A tall bay for two motor drives stands against the right side of an electrical cabinet. Its other walls are one bent sheet; this part is the wall toward the cabinet.

From the bay's front edge, with heights from the cabinet's floor:
- The wall runs from 1,056 mm below that floor to 1,300 above. It lies flat against the cabinet.
- At the rear, the other sheet turns in and ends 412 mm from the front. The two must be welded edge to edge.
- In front, the door's foam seal presses on a line 20 to 28 mm inward from the wall's outer face.
- The door's lock turns a cam behind the same edge, 182 mm up. Its tip comes to 15 mm from the wall's outer face.
- Cables cross through a 135 mm port, 245 mm back and 205 up.
- A breaker inside the cabinet is fixed by two screws, 245 mm back and 650 and 710 up. They are driven from the bay.
- 12 a year.

Only the front edge needs any shape, because the door seals and locks there. So this is one long sheet with one bend: 2 mm DC01, 2,356 mm high and 412 mm deep, with a 28 mm lip turned inward at the front. The inside bend radius is 6 mm, so the flat of the lip starts 8 mm in and the whole seal line lies on it. The lip also stiffens the tall edge.

The rear edge stays plain and butts against the other sheet for a straight weld.

Two 135 mm holes are cut in the flat. One continues the cable port. The other is centred 680 mm up, over the breaker, and lets a screwdriver reach both of its screws from inside the bay. The same diameter serves both. The wall is powder coated once the bay is welded.

CAD program (OpenSCAD, mm):

```openscad
// Bay side. The bay's wall toward the cabinet; it is butt welded to the bent sheet of the other walls.
// x starts at the cabinet's middle, so the wall's outer face lies at x = 560;
// y runs back from the bay's front edge, and z up from the cabinet's floor.

$fn = 192;

SHEET = 2;
CABINET_HALF = 560;
CABINET_STAND = 1140;
CABINET_LIP = 28;
CABINET_FOOT = 80;
BAY_DEPTH = 440;
BAY_Z = [CABINET_FOOT + 4 - CABINET_STAND, 1300];
BAY_BEND = 6;
BAY_PORT_D = 135;

BREAKER_AT = [245, 680];
BAY_PORT = [245, 205];

left = CABINET_HALF;
eps = 0.1;

// Points along an arc about c, from angle a to angle b.
function arc(c, r, a, b, steps = $fn / 4) =
    [for (k = [0 : steps]) let (t = a + (b - a) * k / steps) c + r * [cos(t), sin(t)]];

// The section of the wall and its lip, with the bend between them.
module folded() {
    bend = [left + SHEET + BAY_BEND, SHEET + BAY_BEND];
    polygon(concat(
        [[left, BAY_DEPTH - CABINET_LIP]],
        arc(bend, BAY_BEND + SHEET, 180, 270),
        [[left + CABINET_LIP, 0], [left + CABINET_LIP, SHEET]],
        arc(bend, BAY_BEND, 270, 180),
        [[left + SHEET, BAY_DEPTH - CABINET_LIP]]
    ));
}

difference() {
    translate([0, 0, BAY_Z[0]])
        linear_extrude(height = BAY_Z[1] - BAY_Z[0])
            folded();

    for (at = [BAY_PORT, BREAKER_AT])
        translate([left - eps, at[0], at[1]])
            rotate([0, 90, 0])
                cylinder(d = BAY_PORT_D, h = SHEET + 2 * eps);
}
```
